The outer thigh tube of an exoskeleton hangs from a flat hip joint head. This part joins the round tube to the flat head.

Datum: hip axis; x outward, distances measured down the leg.

- Tube: steel, 20 mm outside, 17.5 mm bore, on x = 0. It starts 60 mm down and has 5.5 mm cross holes at 68 and 90 mm.
- Joint head: flat inner face at x = 13.5, 28 mm wide at its end 99 mm down, with M5 threads in line with the tube's holes.
- A round joint housing of 37 mm radius turns above; stay clear of it.
- Hoses are tied to the tube from 200 mm down.
- Load: up to 138 N m bending the leg sideways.
- The wearer's thigh lies on the inner side: no screw heads may stand out there.
- Six a year, worn, so mass counts.

The tube needs a round seat and the head a flat one. A turned sleeve of 6061 with two milled flats gives both. The bore is 20.1 mm, and the flats lie at x = ±13.5, so the outer one seats on the head.

Two M5 bolts pass through sleeve and tube into the head. On the wearer's side the wall is 3.45 mm thick, enough to sink countersunk heads 2.9 mm deep. The body is 30 mm across before the flats are cut. It starts 46 mm down, 9 mm clear of the housing, and its upper end is mitred by 12 mm toward the wearer.

Below the head the sleeve continues as a 25 mm skirt to 195 mm, just short of the hose ties. There it shares the sideways bending with the thin tube: alone it would see 212 MPa at 138 N m, at its weakest section. That lies in the four shallow turned rings that mark the skirt, 0.6 mm deep.

The part in FreeCAD (millimetres):

```python
"""Thigh sleeve. Takes the top of an upright, and is bolted to the joint head with it. The bolts' heads are sunk on the wearer's side."""

import FreeCAD as App
import Part
from FreeCAD import Vector

LEAD_IN = 0.5
CLEAR = {3: 3.4, 4: 4.5, 5: 5.5, 6: 6.6}
HEAD_X = 13.5
HEAD_TAIL = (28, 99)
HEAD_BOLTS = (68, 90)
TUBE_TOP = 60
SOCKET_D = 20.1
SLEEVE_D, SLEEVE_TOP, SLEEVE_SKIRT, SLEEVE_MITRE, SLEEVE_RINGS = 30, 46, (25, 195), 12, (122, 130, 138, 180)
X, Z = Vector(1, 0, 0), Vector(0, 0, 1)


def half_section(points):
    """The half section of a turned piece, from (diameter, z) points."""
    corners = [Vector(d / 2, 0, z) for d, z in points]
    return Part.Face(Part.makePolygon(corners + corners[:1]))


def drilled(places, d, depth, mouth):
    """Holes that go in against each place's z; mouth is the diameter of a 90 degree countersink."""
    section = half_section([(0, 0), (mouth, 0), (d, (d - mouth) / 2), (d, -depth), (0, -depth)])
    tool = section.revolve(Vector(0, 0, 0), Z, 360)
    return [tool.transformed(place.toMatrix()) for place in places]


def sleeve_section():
    top, end, skirt = -SLEEVE_TOP, -HEAD_TAIL[1], -SLEEVE_SKIRT[1]
    rings = [(SLEEVE_SKIRT[0] - sunk, -z - along) for z in SLEEVE_RINGS for sunk, along in ((0, 0), (1.2, 0), (1.2, 2), (0, 2))]
    tail = [(SLEEVE_SKIRT[0], end - 8), *rings, (SLEEVE_SKIRT[0], skirt), (SOCKET_D + 1, skirt), (SOCKET_D, skirt + LEAD_IN)]
    return half_section([(SOCKET_D, -TUBE_TOP), (24, -TUBE_TOP), (24, top), (SLEEVE_D, top), (SLEEVE_D, end), *tail])


top, skirt = -SLEEVE_TOP, -SLEEVE_SKIRT[1]
sleeve = sleeve_section().revolve(Vector(0, 0, 0), Z, 360)

outline = [(-HEAD_X, skirt), (HEAD_X, skirt), (HEAD_X, top), (-HEAD_X, top - SLEEVE_MITRE), (-HEAD_X, skirt)]
side = Part.Face(Part.makePolygon([Vector(x, -SLEEVE_D, z) for x, z in outline]))
sleeve = sleeve.common(side.extrude(Vector(0, 2 * SLEEVE_D, 0)))

places = [App.Placement(Vector(-HEAD_X, 0, -z), App.Rotation(Z, -X)) for z in HEAD_BOLTS]
for hole in drilled(places, CLEAR[5], SLEEVE_D, 11.3):
    sleeve = sleeve.cut(hole)

result = sleeve.removeSplitter()
Part.show(result)
```
